- Carries the tool-rotation drive through a hollow shaft to a robot's wrist.
- Datum: rear face of the rear gear, z = 0.
- Rear gear: bore 24.984, from z = 0 to 28. Front mitre gear: bore 24.984, from z = 606 to 636; the shaft may not stand out of it. Both gears are keyed.
- Hollow shaft: z = 35 to 599, bore 32. Needle bearings for a Ø30 track sit just inside each end and have no inner rings.
- Between each end of the hollow shaft and the gear beside it: a 4 mm thrust bearing and a 3 mm ground ring.
- 42 Nm lasting, 110 Nm peak, reversing, about 2,700 rpm.
- 150 needed yearly.

The needles run straight on this shaft, so its surface is a bearing track. I take 42CrMo4 bright bar, turn it down at both ends, induction-harden the body and grind it.

The body is Ø30 from z = 28 to 606. Its two steps are the shoulders for the gears, and the 578 mm between them holds exactly the hollow shaft, two thrust bearings and two rings. Grinding the rings then sets the end float, with no adjustment on the shaft. In the 32 mm bore the body has 1 mm of air all round.

Both ends are Ø25.016, for a shrink fit, with keyways 22 mm long and 4 mm deep. Taking only the 21 mm left under a keyway, 110 Nm gives 60 MPa. Total length is 635 mm. Between the needles the first bending speed is about 12,000 rpm, far above the running speed.

The model, in build123d:

```python
"""Inner wrist shaft."""

from collections import namedtuple
from build123d import *

FOREARM = 1250
FRONT = (1, 0, 0)
UP = (0, 0, 1)
LEAD = 1  # lead-in chamfer
PRESS = 0.016  # a pressed shaft over its nominal size
KEYS = {25: (8, 7, 4, 3.3), 38: (10, 8, 5, 3.3), 45: (14, 6, 4, 2.1), 50: (14, 6, 4, 2.1), 85: (22, 9, 5.5, 3.6), 170: (22, 9, 5.5, 3.6)}  # width, height, depth in shaft, in hub: DIN 6885, from 45 up its low form; the hollow 170 takes the key of the 85
BACKLASH = 0.06
Gear = namedtuple("Gear", "teeth width bore backlash", defaults=(BACKLASH,))
A6_GEAR = Gear(24, 28, 25)
Bevel = namedtuple("Bevel", "module teeth face bore hub end recess_d recess_to")
SMALL_BEVEL = Bevel(4, 18, 13, 25, 48, 60, 0, 0)
GEAR_PLANE = {6: 584, 5: 619, 4: 657}
SHAFT_D = 25
SHAFT_BODY_D = 30
KEY_LONG = 22


def stand(at, up, x=None):
    """A place whose z is up."""
    return Plane(origin=at, x_dir=x, z_dir=up).location


def racetrack(span, r):
    with BuildSketch() as track:
        SlotCenterToCenter(span, 2 * r)
    return track.sketch.face()


Turned = namedtuple("Turned", "outside inside threads", defaults=((), ()))


def plain(d, z0, z1, lead=LEAD):
    """A diameter from z0 to z1 with both ends chamfered; a negative lead opens a bore."""
    return [(d / 2 - lead, z0), (d / 2, z0 + abs(lead)), (d / 2, z1 - abs(lead)), (d / 2 - lead, z1)]


def turned(shape, *cuts):
    inside = list(shape.inside) or [(0, shape.outside[0][1]), (0, shape.outside[-1][1])]
    with BuildPart() as piece:
        with BuildSketch(Plane.XZ):
            Polygon(*shape.outside, *inside[::-1], align=None)
        revolve(axis=Axis.Z)
        if cuts:
            add(list(cuts), mode=Mode.SUBTRACT)
    return piece.part


def key_shape(shaft_d, long=KEY_LONG):
    """A round-ended DIN 6885 key as it lies in its shaft, on x, about z = 0."""
    wide, high, deep, _ = KEYS[shaft_d]
    return stand((shaft_d / 2 - deep, 0, 0), FRONT, UP) * Solid.extrude(racetrack(long - wide, wide / 2), Vector(0, 0, high))


def keyways(shaft_d, places, longs=(KEY_LONG, KEY_LONG)):
    return [Pos(0, 0, z) * key_shape(shaft_d, long) for z, long in zip(places, longs)]


def stepped(long, z0, z1, d=SHAFT_D, body_d=SHAFT_BODY_D):
    """The outside of a shaft with two ends at press size and a body from z0 to z1, whose chamfers lead it into seals and needles."""
    ends = plain(d + PRESS, 0, long)
    return [*ends[:2], (ends[1][0], z0), *plain(body_d, z0, z1, LEAD / 2), (ends[1][0], z1), *ends[2:]]


CROSS_FROM = 31  # a shaft ends this far from its small mitre gear's apex
INNER_LONG = FOREARM - CROSS_FROM - GEAR_PLANE[6]
INNER_BODY = (A6_GEAR.width, FOREARM - SMALL_BEVEL.end - GEAR_PLANE[6])
INNER_SHAFT, INNER_KEYS = Turned(stepped(INNER_LONG, *INNER_BODY)), (A6_GEAR.width / 2, INNER_LONG - 15)

result = turned(INNER_SHAFT, *keyways(SHAFT_D, INNER_KEYS))
```
